Two corners of a 0.22 kg quadcopter need a propeller that turns clockwise seen from above, 100,000 a year, to be changed by the owner. From the hub's seat upward, it stands on a 9 mm face, passes over a 2.96 mm shaft, and is clamped at 7 mm by a nut 8 mm across flats; the canopy's nearest corner is 39.4 mm from the axis, and nothing may hang below the seat. It should hover on 0.53 N and give 1.06 N at 18,600 rpm for about 12 mN·m, and it must stand 20,000 rpm and the knocks of beginners.

Knocks call for a tough plastic, so it is clear polycarbonate, injection moulded in a polished tool parted along the blade edges. Under each blade the tool's lower half forms the hub's wall. If the hub widened all the way down to its seat, it would catch there by up to 0.05 mm, so under the blades the wall leans in by 0.5° toward the seat instead. That sets it back by up to 0.12 mm from the wall between the blades, which the upper half forms.

Three blades reach 38.6 mm, just short of the canopy's corner. They are widest, 11.4 mm in plan, at 14 mm radius. Their slope falls from about 32° near the hub to 17° at the tip, because the tip moves faster.

Blade thickness goes from 1.6 mm at the root to 1.2 mm further out. The edges keep 65% of it, so the melt fills them. At 20,000 rpm a blade of about 0.47 g, centred at 20 mm, pulls with 41 N. Over some 14 mm² at the root that is 3 MPa. But the blades as drawn meet the hub in sharp corners, and polycarbonate cracks from such corners when it is knocked. Each root needs a 0.4 mm radius all round, a quarter of its thickness, before the propeller is made.

The hub is 11.2 mm across and 7 mm high, with a 3.0 mm bore. Three curved pockets from below keep it from being a thick lump that would sink, and leave a 1.2 mm roof under the nut.

The owner could easily take this propeller for its mirror image on the other two corners. Swapped, it would push down and tip the craft over at take-off. So it has the letters CW, 2 mm tall and raised 0.2 mm, on top of each blade near the hub; on all three, so that it stays in balance. It belongs on the two corners with black nuts.

The model, in build123d:

```python
"""Clockwise propeller."""

import math
from build123d import *

WALL = 1.2
DRAFT = 1
HUB_D = 11.2
HUB_H = 7
HUB_BORE = 3
BLADES = 3
HUB_POCKET_R, HUB_POCKET_W, HUB_POCKET_ARC = 3.55, 1.7, 60
HUB_FOOT = ((-3.2, 0), (-3.1, 1.2), (3.5, 5.8), (4, 0))  # across and up: the hub's wall under a blade, which the tool's lower half forms
MARK_X, MARK_LIFT = 9.5, 0.24  # lifted upright, the letters stand 0.2 proud of the sloping blade
MARK_W = (  # the outline of the W, across and up
    (-1.5, 2), (-0.95, 0), (-0.5, 0), (0, 1.1), (0.5, 0), (0.95, 0), (1.5, 2),
    (1.05, 2), (0.7, 0.75), (0.15, 2), (-0.15, 2), (-0.7, 0.75), (-1.05, 2))
BLADE_EDGE, BLADE_CAMBER = 0.65, 0.05  # the edges keep this share of the thickness, so that they fill
BLADE = [  # radius; leading edge across and up; trailing edge across and up; thickness
    (4.2, 3.0, 5.6, -2.6, 1.2, 1.6),
    (6.5, 5.2, 6.8, -3.8, 1.1, 1.5),
    (9.5, 6.1, 7.8, -4.4, 1.1, 1.4),
    (14, 6.6, 8.2, -4.8, 1.4, 1.3),
    (19, 6.7, 8.0, -4.5, 1.8, 1.2),
    (24, 6.4, 7.6, -3.9, 2.2, 1.2),
    (29, 5.9, 7.1, -3.0, 2.4, 1.2),
    (33, 5.4, 6.5, -2.2, 2.5, 1.2),
    (35.5, 4.6, 5.5, -1.8, 2.4, 1.2),
    (37.2, 3.0, 4.2, -1.8, 2.2, 1.2),
    (38.6, 0.3, 2.6, -1.7, 2.0, 1.3),
]
ON_BASE = (Align.CENTER, Align.CENTER, Align.MIN)


def post(x, y, d, tip_z, root_z, draft=DRAFT):
    """An upright boss or core pin, d across at its tip and wider at its root."""
    height = abs(root_z - tip_z)
    plane = Plane((x, y, tip_z), z_dir=(0, 0, root_z - tip_z))
    return Solid.make_cone(d / 2, d / 2 + height * math.tan(math.radians(draft)), height, plane) if draft else Solid.make_cylinder(d / 2, height, plane)


def camber_line(row, hand):
    """Trailing edge, middle and leading edge of a blade's section, and its thickness measured upright."""
    x, lead_y, lead_z, trail_y, trail_z, thick = row
    lead, trail = Vector(x, hand * lead_y, lead_z), Vector(x, hand * trail_y, trail_z)
    chord = (lead - trail).length
    return trail, (lead + trail) / 2 + Vector(0, 0, BLADE_CAMBER * chord), lead, thick * chord / (lead_y - trail_y)


def blade_section(row, hand):
    trail, middle, lead, thick = camber_line(row, hand)
    edge, belly = Vector(0, 0, BLADE_EDGE * thick / 2), Vector(0, 0, thick / 2)
    return Wire([
        Edge.make_spline([trail + edge, middle + belly, lead + edge]), Edge.make_line(lead + edge, lead - edge),
        Edge.make_spline([lead - edge, middle - belly, trail - edge]), Edge.make_line(trail - edge, trail + edge)])


hand = -1

blade = Solid.make_loft([blade_section(row, hand) for row in BLADE])
pocket = SlotArc(CenterArc((0, 0), HUB_POCKET_R, 0, HUB_POCKET_ARC), HUB_POCKET_W)
with BuildPart() as foot:  # cut from the hub under a blade, so that its wall leans in toward the seat; the cut's top hides in the blade
    with BuildSketch(Plane.YZ):
        Polygon(*[(hand * y, z) for y, z in HUB_FOOT], align=None)
    extrude(amount=HUB_D)
    add(post(0, 0, HUB_D - 0.2, 0, HUB_H, DRAFT / 2), mode=Mode.SUBTRACT)
with BuildPart() as mark:  # the letters CW, which follow the blade's top
    with BuildSketch():
        with Locations((MARK_X, 0)):
            Circle(1)
            Circle(0.6, mode=Mode.SUBTRACT)
            Rectangle(2, 0.9, align=(Align.MIN, Align.CENTER), mode=Mode.SUBTRACT)
        with Locations((MARK_X + 3, -1)):
            Polygon(*MARK_W, align=None)
    extrude(amount=2 * HUB_H)
    add(Pos(0, 0, MARK_LIFT) * blade, mode=Mode.INTERSECT)
with BuildPart() as part:
    add(post(0, 0, HUB_D - 0.1, HUB_H, 0, 0.6))
    with PolarLocations(0, BLADES):
        add(foot.part, mode=Mode.SUBTRACT)
        add(blade)
        add(mark.part)
    with BuildSketch():
        with PolarLocations(0, BLADES, (360 / BLADES - HUB_POCKET_ARC) / 2):
            add(pocket)
    extrude(amount=HUB_H - WALL, taper=0.7, mode=Mode.SUBTRACT)
    Cylinder(HUB_BORE / 2, HUB_H, align=ON_BASE, mode=Mode.SUBTRACT)

result = part.part
```
